A spraying drone's frame is two parallel plates 50 mm apart; design the upper one. Datum: middle of the rotor square, x aft.

- Arm pivots, 8 mm: (−225, ±149.3), (16, ±147.2); up to 2.25 kN each, in plane.
- Locating pins, 3 mm: (−36.9, ±115.6).
- M4 supports: (−206, ±155), (−146, ±155), (−75, ±81.7), (−29, ±120.3), (−255.1, ±75.9), (−372, ±52), (−3.8, ±126), (27, ±126).
- M3 electronics: (−402, ±26), (−372, ±36), (−320, ±36), (−316, ±68), (−264, ±68), (−428, 0), (−376, 0). M4 compass: (−270, 0).
- Tank column, plan corners (−71, ±68), (−12, ±117), (58, ±117), (74, ±101); a rib on each side reaches y ±120 from x −2 to 32.
- Tank outlet, 24 mm: (−92, 0).
- Screws in the lower plate, driven from above: (−97, ±23), (−83, ±23), (−201, ±92), (−170, ±92). Leads, in grommets for 8 mm holes: (−402, ±38).
- Hood, 126 × 134 mm at (−176, 0), lifts out.
- Nose shell's slot, 3.4 mm high between two ledges 32 mm wide, open at both sides; its mouth is at x −438.
- Each rear arm's 7 mm stop head swings 22° outward about its pivot from (−97.4, ±86.4).

Wet, outdoors; 2,000 a year.

Everything here lies in one plane, so a flat plate cut by laser does the job. The pivots set material and thickness. In 3 mm plate, less a 0.3 mm lead-in, 2.25 kN on an 8 mm pin is 2,250 / (8 × 2.7) = 104 MPa, which 7075-T6 bears easily.

Pivot and pin holes are reamed, because they place the arms. The electronics' holes are tapped M3 in the plate, so they need no nuts. The edges of outline, windows and lead holes are broken by 0.3 mm after cutting, for the hands and leads that meet them, and the plate is anodised, since bare 7075 corrodes in the wet.

The rear is an open bay that follows the column's cut front corners 3 mm away and clears its ribs by 1 mm. It leaves two prongs, which carry the rear pivots. A window of 130.5 × 137 mm passes the hood. Two curved slots, 7.5 mm wide, hold the rear arms' stop heads, and their ends are the stops for open and folded. At the nose a tongue runs to x −446 and slips 8 mm into the shell's slot; it is 28 mm wide at its tip and 39 mm at the slot's mouth, whose open sides let it pass. Eight smaller windows, four 8 mm holes for a driver and two for leads complete the plate; the driver reaches the four screws at y ±92 through two of the windows.

CAD program (CadQuery, mm):

```python
"""Upper deck."""

import math
import cadquery as cq

CLEAR = {3: 3.4, 4: 4.5, 5: 5.5, 6: 6.6}
ROTOR_HALF = 545
FRONT_SWEEP, REAR_SWEEP = 56, 34
FRONT_REACH, REAR_REACH = 497, 754  # from the rotor axis to the mouth of the root block
REAR_FOLD = 22
FRONT_BLOCK = 50
FRONT_PIN, REAR_STOP = (-10, 44), (-35, 21)
PIN_D = 8
STOP_SLOT = 7.5
RING_X = -661
RING_PIN = 34
DECK = 3
DECK_END, BAY_HALF, BAY_FRONT = 34, 121, [(-12, 121), (-74, 69)]
WALL_X = -176
WALL_Y = 160
WALL_PORT = 30
PORT_R = 5
WEB_AT, WEB_TURN = (-52, 101), 40
DECK_DOWEL = (3, 8)
DOWEL_X = 21
DOWEL_PORT = 3.5
NOSE_POSTS, POST_D = [(-372, 52)], 8
CHEEK_SCREWS, CHEEK_SCREW_Y = (-3.8, 27), 126
COUPLING_X = -92
FEED_AT = (-402, 38)
GUIDE_SCREW_Y = 23
TONGUE_X = -446
FLIGHT_AT = (-346, 0)
FLIGHT_HOLES = (26, 36)
MODULE_AT = (-290, 68)
MODULE_SCREW = 26
REGULATOR_X = -402
COMPASS_X = -270
MODULE_THREAD = 3
GROMMET_D = 8
SIDES = (-1, 1)


def outline(points):
    """The closed profile within corners (x, y, radius)."""
    flat = [cq.Vector(x, y) for x, y, _ in points]
    profile = cq.Workplane("XY")
    for k, p in enumerate(flat):
        r = points[k][2]
        into, out = (p - flat[k - 1]).normalized(), (flat[(k + 1) % len(flat)] - p).normalized()
        turn = into.getAngle(out)
        reach = r * math.tan(turn / 2)
        start, end = p - into * reach, p + out * reach
        middle = p + (out - into).normalized() * (r * (1 / math.cos(turn / 2) - 1))
        profile = profile.lineTo(start.x, start.y) if k else profile.moveTo(start.x, start.y)
        profile = profile.threePointArc((middle.x, middle.y), (end.x, end.y))
    return profile.close()


def oblong(x0, x1, y0, y1, r):
    return [(x, y, r) for x, y in ((x0, y0), (x1, y0), (x1, y1), (x0, y1))]


def both_sides(half):
    """A whole outline from its +y half."""
    return half + [(x, -y, r) for x, y, r in reversed(half)]


def pairs(points):
    """Each place on the left and on the right."""
    return [(x, side * y) for x, y in points for side in SIDES]


def placed(seat, x, y):
    """In plan, a place that is given in the frame of a seat."""
    return (seat * cq.Location((x, y, 0))).toTuple()[0][:2]


def by_root(root, x, y):
    """In plan, a place that is given from the mouth of a root block, with y toward its pivot."""
    return placed(root, x, -y)


# the mouths of the root blocks on the +y side
FRONT = cq.Location((-ROTOR_HALF, ROTOR_HALF, 0), (0, 0, 1), 180 - FRONT_SWEEP) * cq.Location((-FRONT_REACH, 0, 0))
REAR = cq.Location((ROTOR_HALF, ROTOR_HALF, 0), (0, 0, 1), REAR_SWEEP) * cq.Location((-REAR_REACH, 0, 0))

FRONT_PIVOT = by_root(FRONT, *FRONT_PIN)
REAR_PIVOT = by_root(REAR, RING_X + REAR_REACH, RING_PIN)
PIVOTS = pairs([FRONT_PIVOT, REAR_PIVOT])
STOP_SCREW = by_root(REAR, *REAR_STOP)
STOP_POST = by_root(FRONT, -FRONT_BLOCK - POST_D / 2, -22)

WEB_SEAT = cq.Location((*WEB_AT, 0), (0, 0, 1), 180 + WEB_TURN) * cq.Location((0, -PORT_R, 0))
WALL_SCREWS = pairs([(WALL_X + side * WALL_PORT, WALL_Y - PORT_R) for side in SIDES])
WALL_SCREWS += pairs([placed(WEB_SEAT, side * WALL_PORT, PORT_R) for side in SIDES])
DECK_DOWELS = pairs([placed(WEB_SEAT, -DOWEL_X, DOWEL_PORT)])
POSTS = pairs([STOP_POST] + NOSE_POSTS)
TONGUE_SCREWS = pairs([(x, CHEEK_SCREW_Y) for x in CHEEK_SCREWS])
MODULE_SCREWS = pairs([(MODULE_AT[0] + side * MODULE_SCREW, MODULE_AT[1]) for side in SIDES]) + pairs([(REGULATOR_X, MODULE_SCREW)])
SERVICE_SCREWS = [(REGULATOR_X + side * MODULE_SCREW, 0) for side in SIDES]
FLIGHT_POSTS = pairs([(FLIGHT_AT[0] + side * FLIGHT_HOLES[0], FLIGHT_HOLES[1]) for side in SIDES])
GUIDE_SCREWS = pairs([(-97, GUIDE_SCREW_Y), (-83, GUIDE_SCREW_Y)])


def deck_outline(nose):
    ear_x, ear_y = REAR_PIVOT
    side = [(-296, 128, 12), (-240, WALL_Y, 12), (-128, WALL_Y, 8), (-100, 152, 20), (-16, 143, 12), (ear_x - 10, ear_y + 11, 10), (ear_x + 11, ear_y + 11, 10), (ear_x + 11, 138, 3), (DECK_END, 133, 2), (DECK_END, BAY_HALF, 2)]
    return both_sides(nose + side + [(*corner, 8) for corner in BAY_FRONT])


UPPER_WINDOWS = [oblong(-242, -111.5, -68.5, 68.5, 8), oblong(-310, -280, -44, 44, 8), oblong(-366, -326, -29, 29, 8), oblong(-240, -134, 81, 102, 8), oblong(-160, -128, 112, 140, 8), [(-362, 46, 6), (-324, 46, 6), (-324, 97, 6), (-362, 69, 6)]]


def windows(outlines):
    """Those that lie to one side come on the other too."""
    return outlines + [[(x, -y, r) for x, y, r in points] for points in outlines if points[0][1] > 0]


def stop_slots():
    """The head of each rear arm's stop screw runs in an arc."""
    pivot, screw = cq.Vector(*REAR_PIVOT), cq.Vector(*STOP_SCREW)
    reach = (screw - pivot).Length
    outer, inner = reach + STOP_SLOT / 2, reach - STOP_SLOT / 2

    def swung(r, share):
        turn = math.radians(-REAR_FOLD * share)
        return r * math.cos(turn), r * math.sin(turn)

    return (
        cq.Workplane(cq.Plane(origin=pivot, xDir=screw - pivot, normal=(0, 0, 1)))
        .moveTo(outer, 0)
        .threePointArc(swung(outer, 0.5), swung(outer, 1))
        .tangentArcPoint(swung(inner, 1), relative=False)
        .threePointArc(swung(inner, 0.5), swung(inner, 0))
        .tangentArcPoint((outer, 0), relative=False)
        .close()
        .extrude(DECK)
        .mirror("XZ", (0, 0, 0), union=True)
    )


def make_upper_deck():
    nose = [(TONGUE_X, 14, 4), (-420, 32, 10), (-388, 66, 12)]
    plate = outline(deck_outline(nose)).extrude(DECK)
    for points in windows(UPPER_WINDOWS):
        plate = plate.cut(outline(points).extrude(DECK))
    plate = plate.cut(stop_slots())

    # Reamed for the dowels, tapped for modules, and with a lead-in for the pivot bolts.
    return (
        plate.faces(">Z").workplane(origin=(0, 0, 0))
        .pushPoints(WALL_SCREWS + POSTS + TONGUE_SCREWS + [(COMPASS_X, 0)]).hole(CLEAR[4])
        .pushPoints(GUIDE_SCREWS).hole(8)
        .pushPoints([(COUPLING_X, 0)]).hole(26)
        .pushPoints(pairs([FEED_AT])).hole(GROMMET_D)
        .pushPoints(DECK_DOWELS).hole(DECK_DOWEL[0])
        .pushPoints(MODULE_SCREWS + SERVICE_SCREWS + FLIGHT_POSTS).hole(MODULE_THREAD)
        .pushPoints(PIVOTS).cskHole(PIN_D, PIN_D + 0.6, 90)
    )


result = make_upper_deck()
```
